- Purpose: carry the idler of a 3D printer's head belt and let the user tension it from outside.
- Datum: the right guide rod's axis, at the underside of the gantry's right end; x outward, y back, z up.
- Gantry end: outer face at x = 10.5. Its two 4.1 mm guide holes, along x at y = 15, z = 15 and 44, take 11 mm of a 4 x 20 mm dowel each.
- Cross rods: steel, 8 mm, ends at x = 3, y = 15, z = 7 and 52. They may take the thrust, through 3.4 mm holes in the gantry end; the plastic end should not.
- Idler: 13 mm across, 9 mm wide, bore for M3, axis along y at x = 20, y = 15, z = 28.
- Belt pull: up to 100 N toward the gantry. The setting must not creep loose.
- 100 a year.

The steel rods' ends offer the best footing, so two M3 jack screws stand on them and push the block outward. Each runs in a lock nut trapped in the block's inner face, which keeps the setting. Their heads lie in deep counterbores and are turned from outside.

With the belt at z = 28, the lower screw takes 100 x 24 / 45 = 53 N and the upper 47 N. Between them the block bends where the idler's pocket weakens it. Two cheeks, 4 mm thick and 17.5 mm deep, remain there and see about 3 MPa.

Two dowels, pressed 8 mm into reamed holes, only guide the block. It starts 1 mm off the gantry end and moves outward from there.

The idler's screw enters from the back and ends in a threaded insert in the front cheek. I print the block in ABS with its inner face down. The nut traps narrow in two steps, so their roofs print as straight bridges.

The model, in CadQuery:

```python
"""X tensioner. The origin and axes are those of the brief's datum. The belt draws it onto its jack screws, and their lock nuts keep the setting; the gantry end only guides it."""

import math
import cadquery as cq

M3_CLEAR = 3.4
M3_SINK = 6.2
INSERT_D = 4
INSERT_L = 4
TIGHT = 0.03
M3_AF = 5.5
M3_LOCK_H = 4
PULLEY_FLANGE = 13
IDLER_W = 9
FORK_HALF = IDLER_W / 2 + INSERT_L  # an idler runs on an M3 screw, which ends in an insert in the far cheek
END_H = 58
X_RODS = (7, 52)
X_BELT_Z = 28
X_ROD_Y = 15
END_FRONT = 6.5
END_BACK = 23.5
TUBE_R = 10.5
X_IDLER_OFF = 20
TENSIONER_AT = TUBE_R + 1
DOWEL_D = 4
DOWEL_IN = 8
DOWEL_Z = (15, 44)

near, far, nose = TENSIONER_AT, 24.5, 29
rods = [(0, z) for z in X_RODS]
near_face = cq.Workplane("YZ", origin=(near, X_ROD_Y, 0))

bevelled = (
    near_face.center(0, END_H / 2)
    .rect(END_BACK - END_FRONT, END_H)
    .extrude(nose - near)
    .edges("|X")
    .chamfer(3)
)
tensioner = (
    cq.Workplane("XZ", origin=(0, END_FRONT, 0))
    .polyline([(near, 0), (far, 0), (far, 10), (nose, 14.5), (nose, END_H - 14.5), (far, END_H - 10), (far, END_H), (near, END_H)])
    .close()
    .extrude(END_FRONT - END_BACK)
    .intersect(bevelled)
)

# the idler's pocket, its screw hole and its insert hole
pocket = (
    cq.Workplane("YZ", origin=(near, X_ROD_Y, X_BELT_Z))
    .rect(IDLER_W, PULLEY_FLANGE + 2)
    .extrude(X_IDLER_OFF + PULLEY_FLANGE / 2 + 0.6 - near)
)
screw_hole = cq.Workplane("XZ", origin=(X_IDLER_OFF, END_BACK, X_BELT_Z)).circle(M3_CLEAR / 2).extrude(FORK_HALF)
insert_hole = cq.Workplane("XZ", origin=(X_IDLER_OFF, END_FRONT, X_BELT_Z)).circle(INSERT_D / 2).extrude(-INSERT_L)
tensioner = tensioner.cut(pocket).cut(screw_hole).cut(insert_hole)

# the jack screws' holes and nut traps
tensioner = (
    tensioner.copyWorkplane(cq.Workplane("YZ", origin=(far, X_ROD_Y, 0)))
    .pushPoints(rods)
    .cboreHole(M3_CLEAR, M3_SINK, 7, depth=far - near)
)
tensioner = tensioner.cut(near_face.pushPoints(rods).polygon(6, 2 * M3_AF / math.sqrt(3)).extrude(M3_LOCK_H))
for layers, across in ((1, 5.2), (2, M3_CLEAR)):  # a slot, then a square, so that the trap's roof prints as straight bridges
    tensioner = tensioner.cut(near_face.pushPoints(rods).rect(M3_CLEAR, across).extrude(M3_LOCK_H + 0.25 * layers))

# the dowel seats, each with a lead-in chamfer
tensioner = (
    tensioner.copyWorkplane(cq.Workplane(cq.Plane(origin=(near, X_ROD_Y, 0), xDir=(0, -1, 0), normal=(-1, 0, 0))))
    .pushPoints([(0, z) for z in DOWEL_Z])
    .cskHole(DOWEL_D - TIGHT, DOWEL_D - TIGHT + 2 * 0.3, 90, depth=DOWEL_IN + 0.5)
)

result = tensioner
```
